The first bone of a prosthetic index finger joins two hinges whose axles are parallel and 36 mm apart. 20 a year.

Both hinges have the same socket, facing each other: 6.56 mm wide, 3.2 mm deep and open to the palm side, with its closed end 3.5 mm from its axle and 1.05 mm corners there. In each, two cross pins of 1.5 mm pass at 5.2 and 7.8 mm from the axle, at half the socket's depth. The sockets' mouths are 11 mm from the axles.

Behind the bone, a 2.5 mm oil hose runs about 11 mm from the plane of the axles, so there is room on that side. On the palm side the bone touches what the hand holds and should be flush with the hinges.

Either hinge can bend it with up to 0.9 Nm. That includes a hooked load of 28 N at mid length. It meets sweat and cleaning.

Only 14 mm of this bone lies free between the sockets, so thickening it there would gain little: the weakest places are the pin holes inside the sockets. I keep one section from end to end, 6.5 × 3.2 mm, and the bone becomes a plain flat bar, flush with the hinges on the palm side.

At a pin hole the section modulus is 6.5 × (3.2³ - 1.5³) / 12 / 1.6 = 10 mm³. So 0.9 Nm gives 90 MPa, a small part of what 7075 bears. It is milled and anodised all over, since it has no thread.

The bar is 29 mm long and reaches the closed end of both sockets. Its corners are rounded with 1.5 mm, more than the sockets' 1.05 mm, so that it seats on its end faces. The four pin holes lie at mid thickness with 0.85 mm of metal on each side, and they are the same from both ends, so the bar can't be fitted the wrong way round.

CAD program (OpenSCAD, mm):

```openscad
// Index finger bar.

$fn = 96;

BAR_W = 6.5;
BAR_T = 3.2;
BAR_CORNER = 1.5;
HINGE_T = 4;
BAR_Y = (BAR_T - HINGE_T) / 2;  // the bars lie flush with the palm side of the hinges
SOCKET_FROM = 3.5;
PIN_D = 1.5;
PIN_Z = 7.8;
BAR_PIN_Z = 5.2;  // this pin holds the bar's end down, 5.8 from the socket's mouth
INDEX_L = 36;

SOCKET_PINS = [BAR_PIN_Z, PIN_Z];

// A bar seen from the palm, with rounded corners.
module bar_plan(start, end) {
    offset(r = BAR_CORNER)
        offset(delta = -BAR_CORNER)
            translate([-BAR_W / 2, start])
                square([BAR_W, end - start]);
}

module pin_holes(heights) {
    for (z = heights)
        translate([0, BAR_Y, z])
            rotate([0, 90, 0])
                cylinder(d = PIN_D, h = 2 * BAR_W, center = true);
}

length = INDEX_L;

difference() {
    translate([0, BAR_Y, 0])
        rotate([90, 0, 0])
            linear_extrude(height = BAR_T, center = true)
                bar_plan(SOCKET_FROM, length - SOCKET_FROM);
    pin_holes(SOCKET_PINS);
    pin_holes([for (z = SOCKET_PINS) length - z]);
}
```
